Users of a portable ball launcher take its 0.6 kg battery out by hand to charge it; this part holds it against an upright metal sheet. The battery is 158 mm long, 84 mm high and 32 mm thick, with 8 mm corners. At 20 mm from its back it steps in by 1.9 mm at both ends. From the battery's middle, M4 nuts in the sheet lie at -62 and +48 mm along and 28 mm up and down. The sheet ends at +58 mm. At +71.5 mm a bought socket enters the battery from behind; its nose is 7 x 21 mm, and two 2.9 mm tapping screws hold it, 36 mm apart. The closed door leaves 65 mm in front of the sheet. The material must meet UL 94 V-0. The battery must stay put when the machine is carried. The order is for 10,000 a year.

A strap or loose clip would get lost, so the tray has its own snap hooks. It is moulded in PC-ABS V0, which meets the flame rating and is tough enough to flex, with 2 mm walls. Slots free an arm in each end wall over 24 mm, and its hook catches the battery's step by 1.6 mm. Over about 20 mm of bending length the strain is 1.5 × 2 × 1.6 / 20² = 1.2%, which the plastic stands again and again.

The arm at the socket end rises 14 mm above the wall as a thumb tab. Pushing it frees that end, and the battery lifts off the socket and tips over the other end, where the walls beside the arm are only 6 mm high. Each long wall has a 44 mm gap for the fingers.

Bosses hold the floor 4.5 mm off the sheet, so the M4 heads sink below the battery. Openings in the floor let the mould form the hooks' undersides without slides.

The part in CadQuery (millimetres):

```python
"""Battery cradle."""

import math
import cadquery as cq

DRAFT = 1.0
ROOT = 0.8
SMALL_PILOT = 2.3
SMALL_BOSS = 6.2
M4_CLEAR = 4.5
WELL_FLOOR = 2.5
BATTERY_L = 158
BATTERY_W = 84
BATTERY_WALL = 2
CASE_H = 20
CRADLE_H = 25
CRADLE_LIFT = 4.5
CRADLE_SCREWS = (110, 56, -7)
PLUG_AT, PLUG_L, PLUG_W, SOCKET_SCREWS = 71.5, 22, 7, 36


def grid_of(width, height, x=0.0, y=0.0):
    return [(x + i * width / 2, y + k * height / 2) for i in (-1, 1) for k in (-1, 1)]


def drafted(length, width, z0, z1, x=0.0, y=0.0, radius=0.0, draft=DRAFT):
    """The oblong at z0, drawing in toward z1; a negative draft widens it."""
    inset = abs(z1 - z0) * math.tan(math.radians(draft))
    first = cq.Sketch().rect(length, width)
    last = cq.Sketch().rect(length - 2 * inset, width - 2 * inset)
    if radius:
        first = first.vertices().fillet(radius)
        last = last.vertices().fillet(radius - inset)
    return (
        cq.Workplane("XY", origin=(x, y, z0))
        .placeSketch(first, last.moved(cq.Location(cq.Vector(0, 0, z1 - z0))))
        .loft(ruled=True)
    )


def post(d, z0, z1, draft):
    """A round post or hole, d across at z0, drawing in toward z1."""
    length = z1 - z0
    end = d / 2 - length * math.tan(math.radians(draft))
    return cq.Workplane(obj=cq.Solid.makeCone(d / 2, end, length, cq.Vector(0, 0, z0)))


def pilot(d, mouth, floor):
    """A moulded hole for a tapping screw: d across in its middle, with draft."""
    return post(d + abs(mouth - floor) * math.tan(math.radians(0.55)), mouth, floor, 0.55)


def placed(body, points):
    return cq.Workplane("XY").pushPoints(points).eachpoint(lambda loc: body.val().moved(loc), True)


CRADLE_HOLES = grid_of(*CRADLE_SCREWS)
SOCKET_HOLES = [(PLUG_AT, s * SOCKET_SCREWS / 2) for s in (-1, 1)]
HOOK = 1.9
HOOK_W = 16
HOOK_TOP = 3
THUMB_TAB = 14
LOW_WALL = 6
FINGER_W = 44
FINGER_DEPTH = 15


def battery_shape(z0, z1, grow):
    return drafted(BATTERY_L + 2 * grow, BATTERY_W + 2 * grow, z0, z1, radius=8 + grow, draft=-0.6)


def cradle_notches():
    """The slots beside both arms, the low end that the battery tips over, and a gap for the fingers in each long wall."""
    top = CRADLE_H + BATTERY_WALL
    slots = [drafted(10, 5, top, BATTERY_WALL + 1, k * BATTERY_L / 2, s * (HOOK_W + 5) / 2, draft=3) for s in (-1, 1) for k in (-1, 1)]
    low = [drafted(20, BATTERY_W / 2, top, BATTERY_WALL + LOW_WALL, -BATTERY_L / 2, s * (HOOK_W + 2 + BATTERY_W / 2) / 2, draft=3) for s in (-1, 1)]
    return slots + low + [drafted(FINGER_W, 16, top, top - FINGER_DEPTH, 0, s * BATTERY_W / 2, draft=10) for s in (-1, 1)]


def make_battery_cradle():
    """A tray on the upright sheet. A sprung hook at each end clicks over the battery's step; the thumb pushes the long one aside, and that end lifts off the socket.
    x runs from the battery's middle toward the socket, y up, z away from the sheet. z = 0 is the back of the floor: the sheet's face lies at -4.5, the battery's back at 2."""
    wall, end, step, top = BATTERY_WALL, BATTERY_L / 2 + 0.3, BATTERY_WALL + CASE_H + 0.1, CRADLE_H + BATTERY_WALL
    barb = [(end + 1, step), (end, step), (end - HOOK, step + 0.1), (end - HOOK, step + 1.2), (end + 0.3, top + HOOK_TOP - 0.5), (end + 1, top + HOOK_TOP - 0.5)]

    # tray on its posts
    cradle = (
        battery_shape(0, top, wall + 0.05)
        .faces("<Z").edges().fillet(1.5 * wall)
        .union(placed(post(13, -CRADLE_LIFT, 0, -DRAFT), CRADLE_HOLES))
        .union(placed(post(SMALL_BOSS, -CRADLE_LIFT, 0, -DRAFT), SOCKET_HOLES))
    )
    cradle = cradle.edges().filter(lambda e: e.IsClosed() and abs(e.Center().z) < 0.01).fillet(ROOT)

    # room for the battery
    cradle = cradle.cut(battery_shape(wall, top, 0.1).faces("<Z").edges().fillet(wall / 2))
    for notch in cradle_notches():
        cradle = cradle.cut(notch)

    # hooks
    for s, rise in ((-1, HOOK_TOP), (1, THUMB_TAB)):
        cradle = cradle.union(drafted(wall - 0.1, HOOK_W - 0.4, top, top + rise, s * (end + 1.05), draft=0.6))
        cradle = cradle.union(
            cq.Workplane("XZ").polyline([(s * x, z) for x, z in barb]).close().extrude(HOOK_W / 2 - 2, both=True)
        )

    # screw holes
    well = post(8.8, WELL_FLOOR - CRADLE_LIFT, wall, -DRAFT).faces("<Z").edges().fillet(ROOT / 2)
    cradle = (
        cradle.cut(placed(well, CRADLE_HOLES))
        .cut(cq.Workplane("XY", origin=(0, 0, -CRADLE_LIFT)).pushPoints(CRADLE_HOLES).circle(M4_CLEAR / 2).extrude(CRADLE_LIFT))
        .cut(placed(pilot(SMALL_PILOT, -CRADLE_LIFT, wall), SOCKET_HOLES))
    )

    # openings in the floor: the plug, the middle, and one below each hook
    return (
        cradle.cut(cq.Workplane("XY").center(PLUG_AT, 0).rect(PLUG_W + 1, PLUG_L + 1).extrude(wall).edges("|Z").fillet(1))
        .cut(cq.Workplane("XY").center(-5, 0).rect(80, 48).extrude(wall).edges("|Z").fillet(8))
        .cut(cq.Workplane("XY").pushPoints([(s * (end - 2.3), 0) for s in (-1, 1)]).rect(4.4, HOOK_W - 2).extrude(1.5 * wall))
    )


result = make_battery_cradle()
```
